- Keeps a leg on its rod in a small wooden walking robot. Students take it off and put it back with their fingers.
- Datum: a shoulder on the rod, 0.3 mm outside the leg's outer face. The bead's inner face stops there.
- From the shoulder a threaded M1.6 tip stands out 4.5 mm and must end inside the bead. Low-strength thread locker on it, a fresh drop each time the bead is put back, keeps the turning leg from working the bead loose, and still lets go by hand.
- A brass insert with that thread, 2.6 mm across and 4 mm long, goes into the bead, flush with its inner face.
- The leg's hole is 2.2 mm across and must not slip over the bead.
- Load: light side thrust from walking, and finger torque.
- Four a year.

Fingers need something round and large enough to grip, so the bead is a 6 mm ball with two flats, turned from a maple dowel. Wood would not hold an M1.6 thread through repeated use, which is why the brass insert carries it.

The length follows from the tip: 4.8 mm covers 4.5 mm with 0.3 mm to spare. Cutting a 6 mm ball to that length leaves flats 3.6 mm across. The inner one overlaps the leg's 2.2 mm hole by 0.7 mm all round, so the leg can't slip off.

The bore is 2.7 mm and runs right through, with 0.1 mm of room for glue around the insert. A lead-in on one face helps the insert in. The wall is 1.65 mm at the middle of the ball but only 0.45 mm at the inner flat and 0.15 mm at the outer one, where the lead-in is. These thin edges are acceptable because the insert, and not the wood, seats on the shoulder.

CAD program (FreeCAD, mm):

```python
"""End bead, about the middle of the ball. The inner face, which stops at the rod's shoulder, is at z = -2.4; the outer face is on top."""

import FreeCAD as App
import Part
from FreeCAD import Vector

GLUE_PLAY = 0.1
LEAD_IN = 0.3
ROD_INSERT = (2.6, 4)
BEAD_D = 6
END_BEAD_L = 4.8


def drill(plate, holes, thickness, both=False):
    """Holes (x, y, diameter) through the plate in hand, each with its lead-in on top or on both faces."""
    for x, y, d in holes:
        plate = plate.cut(Part.makeCylinder(d / 2, thickness, Vector(x, y, -thickness / 2)))
        for side in (1, -1) if both else (1,):
            base = Vector(x, y, side * (thickness / 2 - LEAD_IN))
            plate = plate.cut(Part.makeCone(d / 2, d / 2 + LEAD_IN, LEAD_IN, base, Vector(0, 0, side)))
    return plate


diameter = BEAD_D
length = END_BEAD_L
bore = ROD_INSERT[0] + GLUE_PLAY

piece = Part.makeSphere(diameter / 2)
piece = piece.common(Part.makeBox(2 * diameter, 2 * diameter, length, Vector(-diameter, -diameter, -length / 2)))
piece = drill(piece, [(0, 0, bore)], length)

result = piece
Part.show(result)
```
